Please design the front closure of a delivery robot's base; we need 300 a year. Heights are from the floor, distances from the base's axis.

The base's wall is a steel ring, 454.4 mm outside diameter, open 23.5 degrees each side of the front. It has M4 nuts 27 degrees each side, at 32 and 72 mm height. A sponge strip starts at 84 mm.

Behind the closure stands a laser scanner. Its window is 42 mm across, centred 192 mm ahead, from 51 to 77 mm high, and must see 130 degrees. Below it an infrared sensor, 24 x 13 mm, looks out at 23.5 mm height, with its face 236 mm ahead.

Two 5 mm steel lugs for safety rollers are welded inside, 30 mm each side of the middle, from 10 to 52 mm high, with their front edges 240 mm ahead. Each can push up with 330 N. Floors are mopped daily.

The closure has to bulge past the ring to house sensors and lugs, and carry 660 N into four screws. I choose 2 mm S235 sheet, laser-cut, rolled and powder-coated: it welds to the lugs and needs no tool.

- **Bow:** the front stands 246 mm ahead, so the inner face meets the lugs' edges and clears the infrared sensor by 8 mm. A 15 degree bend each side leads into flanges that lie on the ring, with 4.5 mm holes.
- **Height:** it runs from 10 mm, flush with the lugs, to 82 mm, just under the sponge strip.
- **Scanner slot:** it is cut from 50 mm upward and open at the top, 39 degrees each side about the bow's own centre. Seen from the scanner that is about 150 degrees. The lower corners have 10 mm radii. A floor at 56 mm would clear the lugs as they are, but hide the lowest 5 mm of the scanner's window, which starts at 51 mm. The lugs are pieces of their own, and at 52 mm they would stand 2 mm above this floor and 1 mm into the scanner's view. So I ask their designer to end them at 48 mm.
- **Window:** 26 x 14 mm, 1 mm wider than the infrared sensor on each side.

The part in CadQuery (millimetres):

```python
"""Nose."""

import math
import cadquery as cq

CLEAR = {3: 3.4, 4: 4.5, 5: 5.5, 6: 6.6, 8: 9}  # clearance holes
SHEET = 2
BAND_R = 225.2
BAND_LOW = 10
NOSE_AT, NOSE_OUT, NOSE_IN, NOSE_KINK, NOSE_KINK_R = 27, 12, 9, 15, 16  # flanges: degrees round the band, lengths from the screws, bend
NOSE_TOP, NOSE_SCREW_Z, SLOT_Z, SLOT_ANGLE, SLOT_R = 82, (32, 72), 50, 39, 10  # the slot's floor lies 1 mm under the scanner's window
PEEP_W, PEEP_H, PEEP_Z = 26, 14, 23.5  # window of the infrared sensor


def sin(degrees):
    return math.sin(math.radians(degrees))


def cos(degrees):
    return math.cos(math.radians(degrees))


def tan(degrees):
    return math.tan(math.radians(degrees))


def bore(point, way, d, deep):
    """The cylinder that a drill takes out, from point along way."""
    return cq.Solid.makeCylinder(d / 2, deep, point, way)


def nose_screw_seats():
    """On the band's outside, with the way outward."""
    return [(cq.Vector(s * (BAND_R + SHEET) * sin(NOSE_AT), -(BAND_R + SHEET) * cos(NOSE_AT), z), cq.Vector(s * sin(NOSE_AT), -cos(NOSE_AT), 0)) for s in (1, -1) for z in NOSE_SCREW_Z]


def nose_line(depth):
    """The nose's line on the +x side, at a depth in the sheet from its inside: flange end, start and end of the kink; the bow's radius and centre."""
    seat = cq.Vector(sin(NOSE_AT), -cos(NOSE_AT)) * (BAND_R + SHEET + depth)
    along = cq.Vector(cos(NOSE_AT), sin(NOSE_AT))
    kink, steep = NOSE_KINK_R + SHEET - depth, NOSE_AT + NOSE_KINK
    start = seat - along * NOSE_IN
    end = start + cq.Vector(sin(NOSE_AT) - sin(steep), cos(steep) - cos(NOSE_AT)) * kink
    bow = end.x / sin(steep)
    return seat + along * NOSE_OUT, start, end, bow, end.y + bow * cos(steep)


tip, start, end, bow, centre = nose_line(SHEET)
in_tip, in_start, in_end, in_bow, _ = nose_line(0)
nose = (
    cq.Workplane("XY", origin=(0, 0, BAND_LOW))
    # outside, from +x to -x
    .moveTo(tip.x, tip.y)
    .lineTo(start.x, start.y)
    .tangentArcPoint((end.x, end.y), relative=False)
    .threePointArc((0, centre - bow), (-end.x, end.y))
    .tangentArcPoint((-start.x, start.y), relative=False)
    .lineTo(-tip.x, tip.y)
    # inside, and back
    .lineTo(-in_tip.x, in_tip.y)
    .lineTo(-in_start.x, in_start.y)
    .tangentArcPoint((-in_end.x, in_end.y), relative=False)
    .threePointArc((0, centre - in_bow), (in_end.x, in_end.y))
    .tangentArcPoint((in_start.x, in_start.y), relative=False)
    .lineTo(in_tip.x, in_tip.y)
    .close()
    .extrude(NOSE_TOP - BAND_LOW)
)

# the scanner looks out here
slot = (
    cq.Workplane("XY", origin=(0, 0, SLOT_Z))
    .polyline([(0, centre), (-2 * bow * tan(SLOT_ANGLE), centre - 2 * bow), (2 * bow * tan(SLOT_ANGLE), centre - 2 * bow)])
    .close()
    .extrude(NOSE_TOP)
)
nose = nose.cut(slot)
nose = (
    nose.edges("%LINE")
    .edges(cq.selectors.BoxSelector((-300, -300, SLOT_Z - 0.1), (300, 0, SLOT_Z + 0.1)))
    .fillet(SLOT_R)
)

nose = nose.cut(cq.Workplane("XZ").center(0, PEEP_Z).rect(PEEP_W, PEEP_H).extrude(300))
for point, way in nose_screw_seats():
    nose = nose.cut(cq.Workplane(obj=bore(point - way, way, CLEAR[4], 5)))

result = nose
```
